- Connects a robot's turning forearm spindle to its wrist frame. Two a robot, 12 a year.
- Datum: the forearm's end face on the turning axis, depths downward.
- The 8 mm spindle stands out 12 mm, with a 3 mm cross hole along y at 8 mm. The bearing's inner ring, 10.7 mm across, is level with the face; the rest of the face stands still.
- A fixed 3 mm stop pin, 11.3 mm from the axis, stands out 3 mm. The root turns 87° either way from it; at mid-travel the pin lies midway between +x and −y.
- Two side strips, 21 mm wide, lie 24 mm apart along x. Each has two M2.5 screw holes at y = ±6, depth 8.5.
- A muscle's eye, 9.8 mm wide, needs a 3 mm pin at y = 7, depth 18; a spring's hook needs one at y = −9.5, same depth. Both pins lie along x.
- Loads: muscle 470 N, spring 81 N, torque 0.7 N m. Indoors.

Everything meets within 22 mm of the forearm, so one milled aluminium block replaces a built-up bracket. It is 24 mm square; its sides seat the strips directly and take their M2.5 screws.

An 8 mm bore, 13 mm deep, receives the spindle. A 3 mm dowel through both carries the turning torque: 0.7 N m across 8 mm is 88 N at each side.

Only a 10.5 mm boss touches the bearing's inner ring. The rest of the top lies 0.5 mm lower and clears the forearm. About half of it is cut down to 3.5 mm, so that the stop pin runs free and then meets the ends of the step.

Below 13 mm, a 10 mm slot takes the muscle's eye and the spring's hook. It leaves two 7 mm cheeks for their pins, which are 20 mm long and fill 5 mm of each. The muscle presses on them with 470/(2 × 5 × 3) = 16 MPa, which plain aluminium carries without bushes.

CAD program (build123d, mm):

```python
"""Wrist root."""

import math
from build123d import *

X, Y, Z = Vector(1, 0, 0), Vector(0, 1, 0), Vector(0, 0, 1)
CUT = Mode.SUBTRACT
BOTH = (1, -1)


def polar(radius, angle):
    return radius * math.cos(math.radians(angle)), radius * math.sin(math.radians(angle))


RANGE = {"torso turn": (-30, 30), "torso bow": (-15, 15), "torso lean": (-15, 15),
         "head turn": (-45, 45), "head nod": (-20, 20), "head tilt": (-15, 15), "jaw": (0, 15),
         "shoulder forward": (-31, 90), "shoulder outward": (0, 90), "arm twist": (-62, 62), "elbow": (0, 95),
         "forearm turn": (-85, 85), "wrist": (-20, 70), "finger": (0, 60),
         "hip": (-5, 25), "knee": (-6.5, 30.5), "ankle": (-10, 10)}
OVERRUN = 2  # an axis meets its stop about this far past its range; one that a spring returns rests on a stop at the start of its range
PITCH = {2: 0.4, 2.5: 0.45, 3: 0.5, 4: 0.7, 5: 0.8, 6: 1, 8: 1.25, 10: 1.5}
COLLAR_RISE = 2.5
TIGHT = {d: round(d - 0.02, 2) for d in (3, 4, 5, 6, 8)}  # reamed holes that grip an m6 dowel
FOREARM_END = -136
ROOT_DOWEL = -8
ROOT_STEP = 3.5
TURN_STOP_ANGLE = 45
STRIP_IN = 12
ROOT_SCREWS = [(6, -144.5), (-6, -144.5)]
ROOT_PINS = [(7, -154), (-9.5, -154)]
WRIST_SLOT = 10


def aim(at, way=Z, across=None):
    """A place at a point, with its z along way."""
    way = Vector(way).normalized()
    across = Vector(across or (X if abs(way.X) < 0.9 else Y))
    return Plane(at, x_dir=across - way * across.dot(way), z_dir=way).location


def outline(corners):
    """A face from corners (u, v) or (u, v, radius)."""
    ends = []
    for before, corner, after in zip([corners[-1], *corners], corners, [*corners[1:], corners[0]]):
        tip = Vector(corner[:2])
        a, b = (Vector(before[:2]) - tip).normalized(), (Vector(after[:2]) - tip).normalized()
        radius, half = corner[2] if len(corner) > 2 else 0, math.radians(a.get_angle(b)) / 2
        leg = radius / math.tan(half)
        ends.append([tip + a * leg, tip + (a + b).normalized() * (radius / math.sin(half) - radius), tip + b * leg] if radius else [tip])
    edges = []
    for this, following in zip(ends, [*ends[1:], ends[0]]):
        edges += [Edge.make_three_point_arc(*this)] if len(this) == 3 else []
        edges += [Edge.make_line(this[-1], following[0])] if (this[-1] - following[0]).length > 1e-6 else []
    face = Face(Wire(edges))
    return face if face.normal_at().Z > 0 else -face


def prism(corners, axis, low, high, mode=Mode.ADD):
    """An outline extruded along "x" (corners y, z), "y" (x, z) or "z" (x, y)."""
    plane = {"x": Plane.YZ.offset(low), "y": Plane.XZ.offset(-high), "z": Plane.XY.offset(low)}[axis]
    extrude(plane * outline(corners), amount=high - low, dir=plane.z_dir, mode=mode)


def block(xs, ys, zs, mode=Mode.ADD):
    """A box between limits; a single number is a size about the middle."""
    spans = [sorted(s) if isinstance(s, tuple) else (-s / 2, s / 2) for s in (xs, ys, zs)]
    with Locations(tuple(s[0] for s in spans)):
        Box(*(s[1] - s[0] for s in spans), align=Align.MIN, mode=mode)


def rod(d, points, way, length, mode=Mode.ADD):
    with Locations(*(aim(p, way) for p in points)):
        Cylinder(d / 2, length, align=(Align.CENTER, Align.CENTER, Align.MIN), mode=mode)


def bore(d, points, way, depth):
    rod(d, points, way, depth, CUT)


def turned(profile, points=((0, 0, 0),), way=Z, mode=Mode.ADD):
    """A profile of (diameter, height) revolved at each point."""
    for point in points:
        section = aim(point, way) * (Plane.XZ * outline([(d / 2, *rest) for d, *rest in profile]))
        revolve(section, Axis(point, way), mode=mode)


def beside(radius, angle, offset):
    """A point that lies offset to the left of a ray."""
    return tuple(Vector(polar(radius, angle)) + Vector(polar(offset, angle + 90)))[:2]


def tapped(size, points, way, depth):
    """Blind tapped holes, drilled three pitches deeper than the thread."""
    core, deep = size - PITCH[size], depth + 3 * PITCH[size]
    turned([(0, 0), (size, 0), (size, depth), (core, depth), (core, deep), (0, deep + 0.3 * core)], points, way, CUT)


def on_z(z, spots=((0, 0),)):
    return [(x, y, z) for x, y in spots]


swing, back = RANGE["forearm turn"][1] + OVERRUN, ROOT_PINS[1][0] - 4
ends = [[beside(r, TURN_STOP_ANGLE - 90 + s * swing, 1.5 * s) for r in (5, 30)][::s] for s in BOTH]
with BuildPart() as root:
    block(2 * STRIP_IN, (back, 10.5), (-22, -0.5))
    prism([*ends[0], polar(60, TURN_STOP_ANGLE - 90), *ends[1]], "z", -ROOT_STEP, 0, CUT)  # the stop pin runs in this step
    rod(8 + COLLAR_RISE, on_z(0), -Z, ROOT_STEP)
    fillet([edge for edge in root.edges().filter_by(Axis.Z) if abs(edge.length - ROOT_STEP + 0.5) < 0.01 and edge.center().length < 6], 3)
    block(WRIST_SLOT, 30, (-30, -13), CUT)
    bore(8, on_z(0), -Z, 13)
    bore(TIGHT[3], [(-STRIP_IN, y, z - FOREARM_END) for y, z in ROOT_PINS], X, 2 * STRIP_IN)
    bore(TIGHT[3], [(0, back, ROOT_DOWEL)], Y, 30)
    for s in BOTH:
        tapped(2.5, [(s * STRIP_IN, y, z - FOREARM_END) for y, z in ROOT_SCREWS], -s * X, 6)

result = root.part
```
